If the shoulder of a robot arm overruns its range, a flat-faced aluminium lug must meet something that gives. The cast lug is 10 mm wide with 0.5 mm corners and reaches 19.5 mm into an arc groove of 49 mm centre radius, 11 mm wide and 20 mm deep. Each end of the groove is round, and a 3 mm dowel stands 12 mm high at the centre of that round. The lug has to be met 14° before the dowel. The part bears the drive's peak torque of 96 N m without harm, and may be destroyed by a crash at full speed. One at each end of the groove makes 3,000 a year.

Peak torque puts 96 / 0.049 = 2.0 kN on the face. The flat of that face is 8 mm wide and meets 19.5 mm of the lug, which gives 12.6 MPa. Acetal bears that easily, and in a crash it crushes before the metal does.

The pad is milled from 20 mm plate, as thick as the groove is deep, and its hole is drilled; in acetal this thick a laser would leave the sides and the hole tapered. Its round back, 5.3 mm in radius, beds in the groove's end, so the force goes into the casting and the dowel only keeps the pad in place. The 2.9 mm hole grips that dowel. Toward the lug the pad narrows to 9 mm, which leaves 1 mm on each side for it to bulge. The outline follows the groove's curve; turned over, the same piece fits the other end.

The part in build123d (millimetres):

```python
"""J2 stop pad."""

import cmath
import math
from collections import namedtuple
from build123d import *

CENTRE = (0, 0)
ADD = Mode.ADD
SUBTRACT = Mode.SUBTRACT


class Lobes(list):
    """Circles (u, v, radius), anticlockwise, that a sketch wraps like a belt; a negative radius is a waist."""


def polar(r, angle, centre=CENTRE):
    return centre[0] + r * math.cos(math.radians(angle)), centre[1] + r * math.sin(math.radians(angle))


def circles_of(sketch, inset):
    """Centre and signed radius of each corner of a sketch that is drawn inset further in."""
    if isinstance(sketch, Lobes):
        return [(complex(u, v), r - inset) for u, v, r in sketch]
    points = [complex(*p[:2]) for p in sketch]
    if sum((a.conjugate() * b).imag for a, b in zip(points, points[1:] + points[:1])) < 0:
        return circles_of(sketch[::-1], inset)
    circles = []
    for k, (point, corner) in enumerate(zip(points, sketch)):
        come, go = (d / abs(d) for d in (point - points[k - 1], points[(k + 1) % len(points)] - point))
        side = math.copysign(1, (go / come).imag)
        r = side * max(corner[2] - side * inset, 0.5) if corner[2:] and corner[2] else 0
        circles.append((point + 1j * (come + go) / (1 + (go / come).real) * (inset + r), r))
    return circles


def contour(sketch, inset=0):
    """Start, middle, end and signed radius of the arc at each corner, anticlockwise; straight lines join them."""
    circles = circles_of(sketch, inset)
    if len(circles) == 1:
        r = circles[0][1]
        return [(*(polar(r, start + a, sketch[0]) for a in (0, 45, 90)), r) for start in range(0, 360, 90)]
    ways = []
    for (a, ra), (b, rb) in zip(circles, circles[1:] + circles[:1]):
        ways.append((b - a) / abs(b - a) * cmath.exp(-1j * math.asin(round((rb - ra) / abs(b - a), 12))))
    arcs = []
    for k, (centre, r) in enumerate(circles):
        turn = cmath.phase(ways[k] / ways[k - 1]) % math.copysign(math.tau, r)
        ends = [centre - 1j * r * ways[k - 1] * cmath.exp(1j * turn * share) for share in (0, 0.5, 1)]
        arcs.append((*((p.real, p.imag) for p in ends), r))
    return arcs


def spot(axis, level, point=CENTRE):
    u, v = point[:2]
    return Vector({"X": (level, u, v), "Y": (u, level, v), "Z": (u, v, level)}[axis[-1]])


def on(face, level, point=CENTRE, angle=0):
    """A place on the face that looks along "+X", "-Y" and so on; its x points at angle in that face's sketch."""
    return Location(Plane(spot(face, level, point), spot(face, 0, polar(1, angle)), spot(face, int(face[0] + "1"))))


def face_of(axis, level, sketch, inset=0):
    arcs = [[spot(axis, level, p) for p in arc[:3]] for arc in contour(sketch, inset)]
    edges = []
    for (start, middle, end), (after, _, _) in zip(arcs, arcs[1:] + arcs[:1]):
        if (middle - start).length > 1e-6:
            edges.append(Edge.make_three_point_arc(start, middle, end))
        if (after - end).length > 1e-6:
            edges.append(Edge.make_line(end, after))
    return Face(Wire(edges))


def pad(axis, sketch, a, b, mode=ADD, inset=0):
    """Extrudes a sketch from level a to level b."""
    extrude(face_of(axis, min(a, b), sketch, inset), abs(b - a), dir=spot(axis, 1), mode=mode)


def rods(axis, points, d, a, b, mode=ADD, end_d=None):
    """Cylinders, or cones to end_d, from level a to level b."""
    foot = (Align.CENTER, Align.CENTER, Align.MIN)
    with Locations(*[on(("+" if b > a else "-") + axis[-1], a, p) for p in points]):
        if end_d is None:
            Cylinder(d / 2, abs(b - a), align=foot, mode=mode)
        else:
            Cone(d / 2, end_d / 2, abs(b - a), align=foot, mode=mode)


LEAN = 38  # degrees, where the lug stands round the joint; the pad's shape doesn't depend on it
Stop = namedtuple("Stop", "radius angle span width depth pad dowel")
STOPS = {2: Stop(49, LEAN, 50, 10, 20, 14, 16), 3: Stop(40.5, 90, 32, 8, 10, 10, 10)}
LUG_PLAY = 0.5
PAD_HOLE = 2.9


def pad_outline(j):
    """The dowel is at the origin and the joint's axis on -x. The round back fills the groove's end; the face is narrower, with room to bulge."""
    stop, corner = STOPS[j], 0.5
    rims = [stop.radius + side * (0.45 * stop.width - corner) for side in (1, -1)]
    face = [(*polar(rim, stop.pad - math.degrees(corner / rim), (-stop.radius, 0)), corner) for rim in rims]
    return Lobes([(0, -0.2, stop.width / 2 + LUG_PLAY - 0.2), *face])


j = 2

with BuildPart() as buffer:
    pad("Z", pad_outline(j), 0, STOPS[j].depth)
    rods("Z", [CENTRE], PAD_HOLE, 0, STOPS[j].depth, SUBTRACT)

result = buffer.part
```
